On a benchtop band saw the sawing bow swings up about a horizontal shaft, and this piece must drop in by itself as the bow rises, hold it at 21°, 32° or 43°, and let go when a finger lifts it. Measured from that shaft's axis, it turns on a 10 mm journal 46.8 mm behind and 7.5 mm below, with 6.3 mm free between the fixed ear's face and the journal's head; the bow's teeth, on a plate 2 to 6 mm outside that face, stand between radii of 31 and 35 mm with sloping backs and radial fronts, and hold at 55° below the horizontal on the journal's side, above a ledge 37 mm below the axis. The held bow puts an estimated 0.6 kN on one tooth, among dry chips, and 2,000 pieces are needed a year.

The tooth's push must not turn the catch out. Its nose therefore meets the tooth 34 mm from the journal, on the tangent to the teeth's middle radius of 33 mm, and the push runs straight at the journal.

It is laser cut from 6 mm S355, tumbled and blackened. That thickness covers the full width of the teeth and leaves 0.3 mm of play under the journal's head. Just behind the nose the section is 6.4 x 6 mm, with its middle 5.6 mm off the line of push: 600/38 + 600 x 5.6/40 = 100 MPa, against 355.

The tail is 22 mm wide, reaches 42 mm from the journal and lies level when the catch holds. It outweighs the nose, so no spring is needed, and it gives the finger something to lift. The bow must be raised a little first, to take its weight off the tooth: under 0.6 kN, with friction of 0.15 at nose and journal, a finger 35 mm from the journal would need 600 x 0.15 x (34 + 5)/35 = 100 N. A heel under the nose lands on the ledge after 12°. By then the nose has moved 34 x sin 12° = 7 mm, enough to leave teeth 4 mm high.

The part in OpenSCAD (millimetres):

```openscad
// Bow catch, drawn from the journal's axis; when it holds, x points backward and 35 degrees up. Its nose points along -x, and the teeth lie toward y. When the tail is lifted, the heel under the nose lands on the ear's ledge.

$fn = 96;

BASE_H = 36;
PLATE_TOP = 17;
EAR_LEDGE = PLATE_TOP + 1;
PIVOT_Z = 91;
RATCHET_R = [31, 35];
// it turns on the tangent to the teeth
CATCH_AT = -55;
CATCH_L = 34;
CATCH_T = 6;
CATCH_HUB = 11;
CATCH_TAIL = 42;
CATCH_LIFT = 12;
CATCH_SCREW = [8, 11, [16, 3.8], [10, 10]];  // DIN 923 M8: thread, its length, head and shoulder
CATCH_PLAY = 0.3;
CATCH_PIN = CATCH_SCREW[3][0];

function polar(r, angle) = [r * cos(angle), r * sin(angle)];

EAR_Z = PIVOT_Z - BASE_H;
CATCH_Z = (polar((RATCHET_R[0] + RATCHET_R[1]) / 2, CATCH_AT) + polar(CATCH_L, CATCH_AT + 90))[1];

function xy(c) = [c[0], c[1]];
function unit(v) = v / norm(v);

// The points of an arc of radius r that rounds corner p between its neighbours a and b.
function rounded(a, p, b, r, steps = 24) =
    let (
        u = unit(a - p),
        v = unit(b - p),
        half = acos(u * v) / 2,
        centre = p + unit(u + v) * r / sin(half),
        from = p + u * r / tan(half) - centre,
        start = atan2(from[1], from[0]),
        turn = sign(u[1] * v[0] - u[0] * v[1]) * (180 - 2 * half)
    )
    [for (i = [0:steps]) centre + polar(r, start + turn * i / steps)];

// A sketch through corners [x, y] or [x, y, radius].
module outline(corners) {
    n = len(corners);
    polygon([
        for (i = [0:n - 1])
            let (c = corners[i])
            each len(c) == 3
                ? rounded(xy(corners[(i + n - 1) % n]), xy(c), xy(corners[(i + 1) % n]), c[2])
                : [c]
    ]);
}

// A sketch round two circles on the x axis and their tangents.
module two_rounds(r0, r1, span) {
    hull() {
        circle(r0);
        translate([span, 0]) circle(r1);
    }
}

nose = -CATCH_L;
reach = (RATCHET_R[1] - RATCHET_R[0]) / 2;
slant = CATCH_AT + 90;
lifted = slant + CATCH_LIFT;
heel = (EAR_Z + CATCH_Z - EAR_LEDGE - CATCH_L * sin(lifted)) / cos(lifted);

module catch() {
    linear_extrude(CATCH_T)
        difference() {
            union() {
                outline([
                    [nose, reach, 0.3],
                    [nose, -heel],
                    [nose + 14, -13, 10],
                    [CATCH_HUB, -13],
                    [0, CATCH_HUB - 1],
                    [-15, -reach - 0.4, 6],
                    [nose + 4.5, -reach - 0.4, 1],
                    [nose + 0.6, reach]
                ]);
                rotate(-slant) two_rounds(CATCH_HUB, CATCH_HUB, CATCH_TAIL - CATCH_HUB);
            }
            circle((CATCH_PIN + CATCH_PLAY) / 2);
        }
}

catch();
```
